Round the disc of a tool magazine we need a wall against chips and coolant, which does not turn with the disc.

Datum: the disc's axis and the upper face of the guard's round top plate, which is 198.5 mm in radius and 3 mm thick; your wall joins its rim. Tools sweep a radius of 190 mm, and their chucks end 140.5 mm below the datum. Outside, a door of 203 mm inner radius and 156 mm width swings past. On the side where that door rests when shut, a machine spindle 130 mm across must pass through the wall.

When the magazine stands on the floor with empty chucks, the wall carries it: about 41 kg. 300 a year.

The wall is one strip of 1.5 mm 304, laser-cut and rolled to 198.5 mm inside, so it slips over the top plate and is welded to its rim. Outside it measures 200 mm in radius, which leaves 3 mm to the door. Tools pass 8.5 mm inside it. Stainless sheet needs no paint in coolant.

The mouth is simply where the strip ends: 140 mm between the edges, so the spindle has 5 mm on each side and the 156 mm door overlaps both. The rolled part covers about 319 degrees, a flat length of roughly 1108 mm.

At 155 mm high it reaches 14.5 mm below the chucks, so the magazine can be set down on its rim when the chucks are empty. Standing load is no concern: 400 N over 1108 x 1.5 mm is below 1 MPa.

The model, in FreeCAD:

```python
"""Guard skirt. Origin on the disc's axis at the lower rim, 155 mm below the brief's datum; z points up, the mouth faces -x."""

import math

import FreeCAD as App
import Part
from FreeCAD import Vector

SHEET = 1.5
GUARD_D, GUARD_H = 400, 155
MOUTH_W = 140  # lets in a spindle nose or cartridge flange of 130


def rolled(inner_r, height, start, arc):
    origin, axis = Vector(0, 0, 0), Vector(0, 0, 1)
    outer = Part.makeCylinder(inner_r + SHEET, height, origin, axis, arc)
    shell = outer.cut(Part.makeCylinder(inner_r, height))
    return shell.rotated(origin, axis, start)


half = math.degrees(math.asin(MOUTH_W / (GUARD_D - 2 * SHEET)))

result = rolled(GUARD_D / 2 - SHEET, GUARD_H, half - 180, 360 - 2 * half)
Part.show(result)
```
